Behind each socket of a power strip lie three copper buses, and plug pins push them backwards with up to 60 N in all. Your part holds them in place and closes the socket's back.

Datum: the socket's centre, in the plane of the plastic fence tops on which the part rests. The buses are 4 mm wide, at x = -7, 0 and 7, and their undersides lie 1.1 mm inside that plane. The pins press at (±7, 2) and (0, -2). Rivet heads 2.1 mm across stand on the undersides at (±7, -4.2) and (0, 4.2); keep off them.

The socket offers two 3 mm plastic posts at x = ±12, which can be formed over by heat. Screw ports leave 32.6 mm across the housing, and sockets repeat every 30 mm. The part touches live metal, so flame class V0. We need 240,000 a year.

The load is a bending load between two posts 24 mm apart. I use a PC V0 moulding: a plate 30 x 20 x 2 mm with two ribs, each 1.5 mm thick and 3.5 mm deep, across its back.

The ribs are there for stiffness. With 60 N at mid-span, the plain plate would bend 60 x 24³ / (48 x 2300 x 13.3) = 0.56 mm, and the buses would move with every plug. With the ribs it bends about 0.09 mm.

Three pads, 2.5 x 5.5 mm and 1.1 mm high, reach up to the buses directly behind the pins. They stop short of the rivet heads. Holes of 3.1 mm drop over the posts, whose ends are then staked, so there are no screws to buy or drive. The mould parts under the plate, with the ribs on one side and the pads on the other.

The model, in CadQuery:

```python
"""Cover. z = 0 lies on the outlet's fences; a pad behind each contact takes its pin's push."""

import cadquery as cq

DRAFT = 0.5
PLATE = 2
SKIN = 1.5
RIB = 1
POLE_X = 7
POLE_Y = 2
POLES = {"line": (-POLE_X, POLE_Y), "earth": (0, -POLE_Y), "neutral": (POLE_X, POLE_Y)}
POST_X = 12
POST_D = 3
COVER_W, COVER_L, COVER_RIM, PAD_W, PAD_H = 30, 20, 3.5, 2.5, 1.1
CONTACT_W = 5.5
UP = (True, True, False)

plate = (
    cq.Workplane("XY", origin=(0, 0, -PLATE))
    .box(COVER_W, COVER_L, PLATE, centered=UP)
    .edges("|Z")
    .fillet(RIB)
)
rims = (
    cq.Workplane("XY", origin=(0, 0, -PLATE))
    .rarray(1, COVER_L - SKIN, 1, 2)
    .rect(COVER_W - 2 * RIB, SKIN)
    .extrude(-COVER_RIM, taper=2 * DRAFT)
)
pads = (
    cq.Workplane("XY")
    .pushPoints(list(POLES.values()))
    .box(PAD_W, CONTACT_W, PAD_H, centered=UP)
)
cover = (
    plate.union(rims)
    .union(pads)
    .copyWorkplane(cq.Workplane("XY"))
    .rarray(2 * POST_X, 1, 2, 1)
    .hole(POST_D + 2 * 0.05)
)

result = cover
```
